One sheet of one stator tooth: 212 of them make a tooth 76.2 mm long, and twelve teeth, each wound singly with 52 turns of 0.83 mm wire, close into a ring that carries the field of an eight-pole servo motor at up to 333 Hz. Measured from the shaft axis, the rotor's radius is 19.5 mm and needs 0.5 mm of air, the housing grips the ring at 76 mm diameter, and a 3 mm pin in the housing reaches in to a radius of 36.8 mm to clock any one tooth. The coil's end caps each have a 1.94 mm peg at radius 34.2 mm on the tooth's centreline. At 11.1 Nm each tooth feels 46 N at the bore, and about 30.5 million sheets are needed a year.

At 333 Hz solid iron would heat up, so the sheet is 0.35 mm M270-35A, coated with bonding varnish. Thirty million a year means a fast press and a shape that nests closely in the strip.

The tooth is 5.4 mm wide. At its peak, half its flux turns each way into the yoke. With three teeth to two poles, though, the yoke between two teeth peaks at another moment, at 0.58 of a tooth's peak flux, so it needs at least 3.1 mm; the yoke is 5 mm deep beside the pin groove and 3.3 mm at the seam, which leaves little to spare there. On the centreline the pin groove and the peg hole leave 1.4 mm between them. The flux divides there only at the tooth's own peak; when the tooth has none, half a tooth's peak flux passes behind it from one neighbour to the other. Part of it goes round the inner side of the hole, where 1.95 mm is left to the slot's corner; that makes 3.35 mm in all for the 3.1 mm needed, as narrow as at the seam. The shoe spans 23° of the 30° pitch and leaves a slot opening of 2.4 mm.

One edge of the yoke has a round rib of 0.9 mm radius, the other a groove 0.03 mm larger, so the teeth find each other as the ring closes. Small notches at the outer corners sink the weld below the 76 mm diameter. Every sheet has the 3.1 mm pin groove, so one die serves all teeth. A 2 mm hole takes the pegs.

The part in build123d (millimetres):

```python
"""Stator lamination."""

from math import cos, degrees, radians, sin, tan
from build123d import *

TEETH = 12
TOOTH_PITCH = 360 / TEETH
LAMINATION_T = 0.35
STATOR_D, STATOR_BORE = 76, 40
TOOTH_W, YOKE_AT, SHOE_AT, SHOE_ANGLE, SHOE_T = 5.4, 33, 21.6, 11.5, 0.9
LOCK_AT, LOCK_R, LOCK_PLAY, WELD_NOTCH = 36, 0.9, 0.03, 0.5
BACK_GROOVE_AT, BACK_GROOVE_W = 36.6, 3.1
PEG_AT = 34.2
PEG_HOLE = 2


def polar(r, angle):
    return r * cos(radians(angle)), r * sin(radians(angle))


def lean(depth, angle):
    return depth * tan(radians(angle))


def lamination_sketch():
    """One tooth on +x, with a rib on one edge of its yoke and a groove in the other, and a notch that sinks the seam's weld."""
    half, back = TOOTH_PITCH / 2, STATOR_D / 2
    corner = half - degrees(WELD_NOTCH / back)
    with BuildSketch() as sketch:
        with BuildLine():
            side = [polar(STATOR_BORE / 2, SHOE_ANGLE), polar(STATOR_BORE / 2 + SHOE_T, SHOE_ANGLE), (SHOE_AT, TOOTH_W / 2), (YOKE_AT, TOOTH_W / 2), (YOKE_AT, lean(YOKE_AT, half)),
                    polar(back - WELD_NOTCH, half), polar(back, corner)]
            mirror(Polyline(*side), Plane.XZ)
            CenterArc((0, 0), STATOR_BORE / 2, -SHOE_ANGLE, 2 * SHOE_ANGLE)
            CenterArc((0, 0), back, -corner, 2 * corner)
        make_face()
        with Locations(polar(LOCK_AT, half)):
            Circle(LOCK_R)
        with Locations(polar(LOCK_AT, -half)):
            Circle(LOCK_R + LOCK_PLAY, mode=Mode.SUBTRACT)
        with Locations((BACK_GROOVE_AT, 0)):
            Rectangle(back, BACK_GROOVE_W, align=(Align.MIN, Align.CENTER), mode=Mode.SUBTRACT)
        with Locations((PEG_AT, 0)):
            Circle(PEG_HOLE / 2, mode=Mode.SUBTRACT)
    return sketch.sketch


with BuildPart() as lamination:
    extrude(lamination_sketch(), LAMINATION_T)

result = lamination.part
```
